A hull cleaning robot hangs from a crane by a small box-shaped frame, and this is the frame's long member, 16 a year. Measured from its middle, 50 mm square uprights and cross members meet it at ±525 mm, and the lifting beam crosses it at 0. At the rear edges one more cross member, at −25 mm, ties the upper member to the lower, so that both share the lift. Plastic side plates lie against its outer face and hold M12 threads at ±90 and ±470 mm; heavy equipment behind them has M12 threads at −170 and −310 mm. All these screws, with 18 mm heads, go in from inside the frame. In a snatching lift the member takes 5 kN across its middle with its ends held at ±525 mm. It lives in sea water, and one part has to serve at all four edges of the frame.

The member needs flat sides for its square neighbours, and bending strength in the lifting direction. I choose 316 box tube, 50 × 50 × 4 mm: it resists sea water, welds readily, and needs only sawing and drilling in a jig.

At 1,100 mm it ends flush with the outer sides of the uprights.

A screw through the whole tube would squeeze its walls together. Instead, each place has a 20 mm hole in the inner wall, which passes the 18 mm head, and a 13 mm hole in the outer wall, which the head clamps.

The holes at ±90 mm are the weak section. The moment there is 2.5 kN × 435 mm = 1.09 kN m. With both holes taken out, about 175,000 mm⁴ is left, so the stress is 160 MPa against a yield of 205. Thinner walls would use up that margin.

All four members get all six pairs of holes, so there is one part to stock and none to mix up.

The part in FreeCAD (millimetres):

```python
"""Longeron, drawn upright: z runs along it from its middle, and its outer face looks toward +x."""

import FreeCAD as App
import Part
from FreeCAD import Vector

CLEAR = {3: 3.4, 4: 4.5, 5: 5.5, 6: 6.6, 8: 9, 10: 11, 12: 13, 16: 17}  # clearance holes
TUBE = 50
TUBE_WALL = 4
TUBE_R = 6
FRAME_X = 525
REAR_Y = 445
FRAME_SCREWS_X, ACCESS_D = (90, 470), 20  # screw heads pass through one wall and clamp the other
COLLARS_X = (170, 310)
PLANT_BOLTS = [(x, REAR_Y) for x in COLLARS_X]  # through a rear longeron and its rib
X = Vector(1, 0, 0)


def rounded_bar(wide, corner, length):
    """A square bar along z, centred on the origin, with its long edges rounded."""
    bar = Part.makeBox(wide, wide, length, Vector(-wide / 2, -wide / 2, -length / 2))
    return bar.makeFillet(corner, [e for e in bar.Edges if e.Length > wide + 1])


def drill(shape, mouths, way, d, depth):
    """Plain holes that start at the mouths and run the given way."""
    return shape.cut([Part.makeCylinder(d / 2, depth, Vector(*mouth), way) for mouth in mouths])


length = 2 * FRAME_X + TUBE
holes = [*[k * x for x in FRAME_SCREWS_X for k in (-1, 1)], *[-x for x, _ in PLANT_BOLTS]]
d = CLEAR[12]
access = ACCESS_D
size = (TUBE, TUBE_WALL, TUBE_R)

wide, wall, corner = size
tube = rounded_bar(wide, corner, length).cut(rounded_bar(wide - 2 * wall, corner - wall, length))
tube = drill(tube, [(wide / 2, 0, z) for z in holes], -X, d, wide / 2)
tube = drill(tube, [(-wide / 2, 0, z) for z in holes], X, access, wide / 2)

result = tube
Part.show(result)
```
